- Job: hold a tilting throwing head at any elevation from 15 to 45°, and end its travel at both limits.
- Datum: the head's pivot axis. Angles are measured below the horizontal, to the rear.
- Two 10 mm studs on the head move past this part on a radius of 386 mm. The clamping stud stands at 33.3° when the head is at 15°, and at 63.3° when it is at 45°. The drag stud runs 6.7° ahead of it, lower down.
- Each stud presses a 30 mm washer on one side of the part and the head's lug on the other.
- It stands on a steel turntable, 414 mm below the axis; free surface from 190 to 310 mm behind the axis.
- Head and turntable are separate weldments, each up to 1 mm out.
- Load: 190 N along the arc, from recoil and weight.
- 600 a year, indoors.

A flat plate with an arc slot does the whole job: the studs clamp anywhere along it, and its ends are the stops. It is laser-cut from 6 mm S235 and welded upright on the turntable.

The slot is 14 mm wide for 10 mm studs. The 2 mm each way takes up the errors of two weldments. The band round it is 42 mm wide, which leaves 14 mm of land on each side, so a 30 mm washer stays fully on the plate.

The upper end stops the clamping stud at 15°; the lower end stops the drag stud at 45°. One slot serves both.

Below the band the plate runs down to a foot 100 mm long. The 190 N runs along the arc, and its line passes at most 97 mm from the middle of the foot, so the bending is 18.5 N m. In its own plane a 6 × 100 mm section sees 2 MPa. The thickness is there for sideways knocks: 100 N at the slot's upper end, 202 mm above the foot, gives 34 MPa.

The part in CadQuery (millimetres):

```python
"""Quadrant. The ends of its slot stop the clamping stud at 15 degrees and the drag stud at 45.

x runs to the rear and y up, from the floor at the machine's swivel axis. The head's pivot axis is at PIVOT: x = -179.5, y = 622.4.
"""

import math
import cadquery as cq


def sin(angle):
    return math.sin(math.radians(angle))


def cos(angle):
    return math.cos(math.radians(angle))


def polar(r, angle, about=(0, 0)):
    return about[0] + r * cos(angle), about[1] + r * sin(angle)


TABLE_Z, TABLE_T = 202, 6
TABLE_TOP = TABLE_Z + TABLE_T
OUTLET, ELEVATION, ELEVATION_RANGE = (-345, 523), 25, (15, 45)
HEAD = cq.Location((0, *OUTLET), (1, 0, 0), -ELEVATION)
FACE_DEEP = 30
PIVOT_LOCAL = (108, 160)
PIVOT = (HEAD * cq.Location((0, *PIVOT_LOCAL))).toTuple()[0][1:]
SHELL = [(FACE_DEEP + 2, -260), (82, -260, 80), (407, -60, 180), (470, 159, 180), (390, 331, 25), (FACE_DEEP + 2, 268)]
LUG_RISE = 38
QUADRANT_T = 6
QUADRANT_W = 42
QUADRANT_SLOT = 14
DRAG_SPAN = 45


def along(a, b, share=0.5):
    """A place in the head on the line from a to b of its side view: y runs along the line, and z points to its left."""
    way = cq.Vector(0, b[0] - a[0], b[1] - a[1])
    return cq.Location(cq.Plane(origin=cq.Vector(0, *a[:2]) + way * share, xDir=(1, 0, 0), normal=cq.Vector(1, 0, 0).cross(way)))


LUG = along(SHELL[3], SHELL[2])
KNOB = (HEAD * LUG * cq.Location((0, 0, LUG_RISE))).toTuple()[0][1:]
KNOB_R, KNOB_ANGLE = math.dist(KNOB, PIVOT), math.degrees(math.atan2(KNOB[1] - PIVOT[1], KNOB[0] - PIVOT[0]))
DRAG_TURN = math.degrees(2 * math.asin(DRAG_SPAN / 2 / KNOB_R))
TILT = (ELEVATION_RANGE[0] - ELEVATION, ELEVATION_RANGE[1] - ELEVATION)


def arc_slot(start, end, width):
    """A round-ended plate of the given width along the knob's arc about PIVOT."""
    inner, outer = KNOB_R - width / 2, KNOB_R + width / 2
    return (
        cq.Workplane("XY")
        .moveTo(*polar(inner, start, PIVOT))
        .threePointArc(polar(inner, KNOB_ANGLE, PIVOT), polar(inner, end, PIVOT))
        .threePointArc(polar(width / 2, end + 90, polar(KNOB_R, end, PIVOT)), polar(outer, end, PIVOT))
        .threePointArc(polar(outer, KNOB_ANGLE, PIVOT), polar(outer, start, PIVOT))
        .threePointArc(polar(width / 2, start - 90, polar(KNOB_R, start, PIVOT)), polar(inner, start, PIVOT))
        .close()
        .extrude(QUADRANT_T)
    )


low, high, shut = KNOB_ANGLE - DRAG_TURN - TILT[1], KNOB_ANGLE - TILT[0], math.degrees((QUADRANT_SLOT - 10) / 2 / KNOB_R)
foot = (
    cq.Workplane("XY")
    .polyline([(20, TABLE_TOP), (120, TABLE_TOP), polar(KNOB_R + 12, high - 2, PIVOT), *[polar(KNOB_R + 8, a, PIVOT) for a in (KNOB_ANGLE, KNOB_ANGLE - 10, low + 6)]])
    .close()
    .extrude(QUADRANT_T)
)
quadrant = arc_slot(low, high, QUADRANT_W).union(foot).cut(arc_slot(low + shut, high - shut, QUADRANT_SLOT))

result = quadrant
```
